Six of these hold two steel rings apart at the head of each leg, and guide a third ring that slides between them.

The fixed rings' facing surfaces are 205 mm apart. Each ring is 27 mm thick, with 13.5 mm holes for M12 x 50 screws on a 252 mm circle. The sliding ring runs on PTFE-lined bushes with a 22 mm bore and travels 60 mm. A flange below it has 22.5 mm notches that the posts must pass through.

When the leg overruns outward, the fixed rings are forced apart with 270 kN, so each post sees 45 kN of pull. The bushes run without grease in a heated hall, and the surface must not rust under them. At six per leg, six legs per machine and 40 machines a year, that is 1,440 a year.

The post is a plain bar, 21.8 mm across and 205 mm long, with an M12 thread 26 mm deep in each end. Square ends against the rings set the 205 mm. A post with its own threaded studs would need a longer bar, turned down at both ends.

A 50 mm screw through 27 mm of ring engages 23 mm, nearly twice its diameter. The weakest section is round the thread: 45,000 N / 260 mm² = 173 MPa, which C45 carries.

The diameter leaves 0.2 mm in the bushes. That alone doesn't keep six posts from binding the sliding ring, as the screws' 13.5 mm holes let a post stand 0.75 mm off its place. So all twelve screws stay loose until the sliding ring has been run through its 60 mm and has lined up the posts. Then they are tightened, and the ring must still slide freely. Nickel plating keeps rust off the running surface.

Each post is turned against the tailstock with one end already tapped, then finished and tapped at the other end in a collet. There are no flats or shoulders, which keeps 1,440 a year cheap.

The part in build123d (millimetres):

```python
"""Collar post."""

from math import cos, dist, hypot, radians, sin
from typing import NamedTuple
from build123d import *

WAYS = {"+X": (1, 0, 0), "-X": (-1, 0, 0), "+Y": (0, 1, 0), "-Y": (0, -1, 0), "+Z": (0, 0, 1), "-Z": (0, 0, -1)}
COARSE = {3: 0.5, 4: 0.7, 5: 0.8, 6: 1, 8: 1.25, 10: 1.5, 12: 1.75, 16: 2, 20: 2.5, 24: 3}
CLEAR = {4: 4.5, 5: 5.5, 6: 6.6, 8: 9, 10: 11, 12: 13.5, 16: 17.5, 20: 22, 24: 25}
SUNK_HEAD = {4: 8.96, 10: 22.4, 20: 40.3}  # ISO 10642 heads
DOWN = (Align.CENTER, Align.CENTER, Align.MAX)


class Turned(NamedTuple):
    """A round piece along z: steps of (diameter, length) or cones of (diameter, length, end diameter); 0 inside is solid."""
    outside: list
    inside: list = []
    start: float = 0
    edge: float = 1  # lead-in chamfer on every outer corner
    roots: list = []  # r, z and radius of the fillet at each loaded shoulder


class Holes(NamedTuple):
    """Equal holes in one face. kind: drilled, pointed, tapped, reamed, countersunk (d is the screw's) or flat (a counterbore)."""
    spots: list
    face: str
    d: float
    depth: float
    kind: str = "drilled"
    through: bool = True
    fine: float = 0
    edge: float = 0  # chamfer at both mouths of a through hole

    @property
    def pitch(self):
        return self.fine or COARSE[self.d]

    @property
    def drill(self):
        return {"tapped": lambda: round(self.d - self.pitch + 0.01, 1), "countersunk": lambda: CLEAR[self.d]}.get(self.kind, lambda: self.d)()

    @property
    def drill_depth(self):
        return self.depth + (2 * self.pitch if self.kind == "tapped" and not self.through else 0)


def polar(r, angle):
    return r * cos(radians(angle)), r * sin(radians(angle))


FLANGE_T = 36
HOUSING_L = 500
Z_REAR = 212
Z_HOUSING = Z_REAR + FLANGE_T
Z_FRONT = Z_HOUSING + HOUSING_L
Z_FOOT = Z_FRONT + FLANGE_T
FOOT_FLANGE_T = 28
FOOT_NECK = 66
TUBE_L = 1720
Z_TUBE = Z_FOOT + FOOT_FLANGE_T + FOOT_NECK
RING_T = 27
HEAD_NECK = 20
POST_GAP = 118
CUSHION = 60
Z_HEAD = Z_TUBE + TUBE_L + HEAD_NECK
Z_POST = Z_HEAD + RING_T
Z_COLLAR = Z_POST + POST_GAP
Z_STOP = Z_COLLAR + RING_T + CUSHION
VENT_ANGLE = 150
WAYS["vent"] = (*polar(1, VENT_ANGLE), 0)
POST_D = 22
POST = Turned([(POST_D - 0.2, Z_STOP - Z_POST)], edge=0.5)
POST_HOLES = [Holes([(0, 0, z)], face, 12, 26, "tapped", False) for z, face in ((0, "-Z"), (Z_STOP - Z_POST, "+Z"))]
PARKED_TWIST = 42  # of the rod in its tube, one way in a left leg and the other way in a right one
WAYS |= {"left": (*polar(1, PARKED_TWIST), 0), "right": (*polar(1, -PARKED_TWIST), 0)}


def chain(steps, start):
    points, z = [], start
    for d, length, *end in steps:
        for point in ((d / 2, z), ((end[0] if end else d) / 2, z + length)):
            if not points or hypot(point[0] - points[-1][0], point[1] - points[-1][1]) > 1e-6:
                points.append(point)
        z += length
    return points


def corners(piece):
    """The half section of a turned piece as (r, z), up the outside and down the inside, square outer corners chamfered."""
    outer = chain(piece.outside, piece.start)
    points = outer + chain(piece.inside or [(0, outer[-1][1] - piece.start)], piece.start)[::-1]
    out = []
    for k, point in enumerate(points):
        before, here, after = (Vector(p) for p in (points[k - 1], point, points[(k + 1) % len(points)]))
        a, b = here - before, after - here
        if piece.edge and point[0] > 0 and a.normalized().cross(b.normalized()).Z > 0.99:
            size = min(piece.edge, a.length / 2.5, b.length / 2.5)
            out += [tuple(here - a.normalized() * size)[:2], tuple(here + b.normalized() * size)[:2]]
        else:
            out.append(point)
    return out


def outline(points, plane=Plane.XY):
    """A sketch through (x, y) corners; a third number rounds that corner."""
    with BuildSketch(plane, mode=Mode.PRIVATE) as sketch:
        flat = [p[:2] for p in points]
        clockwise = sum(a[0] * b[1] - a[1] * b[0] for a, b in zip(flat, flat[1:] + flat[:1])) < 0
        Polygon(*(flat[::-1] if clockwise else flat), align=None)
        for x, y, *radius in points:
            if radius:
                fillet(sketch.vertices().sort_by_distance((x, y, 0))[0], radius[0])
    return sketch.sketch


def half_section(piece):
    return outline([next((root for root in piece.roots if dist(root[:2], point) < 1e-6), point) for point in corners(piece)], Plane.XZ)


def drill(groups):
    """Sinks groups of holes into the piece that is being built."""
    for holes in groups:
        with Locations(*[Plane(spot, z_dir=WAYS[holes.face]).location for spot in holes.spots]):
            Cylinder(holes.drill / 2, holes.drill_depth, align=DOWN, mode=Mode.SUBTRACT)
            if holes.kind == "tapped":
                Cylinder(holes.d / 2, holes.depth, align=DOWN, mode=Mode.SUBTRACT)
            if holes.kind == "pointed":
                with Locations((0, 0, -holes.depth)):
                    Cone(0, holes.d / 2, 0.3 * holes.d, align=DOWN, mode=Mode.SUBTRACT)
            if holes.kind == "countersunk":
                head = SUNK_HEAD[holes.d] / 2 + 0.2
                Cone(holes.drill / 2, head, head - holes.drill / 2, align=DOWN, mode=Mode.SUBTRACT)
            if holes.edge:
                with Locations(Pos(), Pos(0, 0, -holes.depth) * Rot(180, 0, 0)):
                    Cone(holes.d / 2, holes.d / 2 + holes.edge, holes.edge, align=DOWN, mode=Mode.SUBTRACT)


piece = POST
holes = POST_HOLES
grooves = ()

with BuildPart() as part:
    revolve(half_section(piece), Axis.Z)
    for root, z, width in grooves:
        revolve(outline([(root / 2, z), (root, z), (root, z + width), (root / 2, z + width)], Plane.XZ), Axis.Z, mode=Mode.SUBTRACT)
    drill(holes)

result = part.part
```
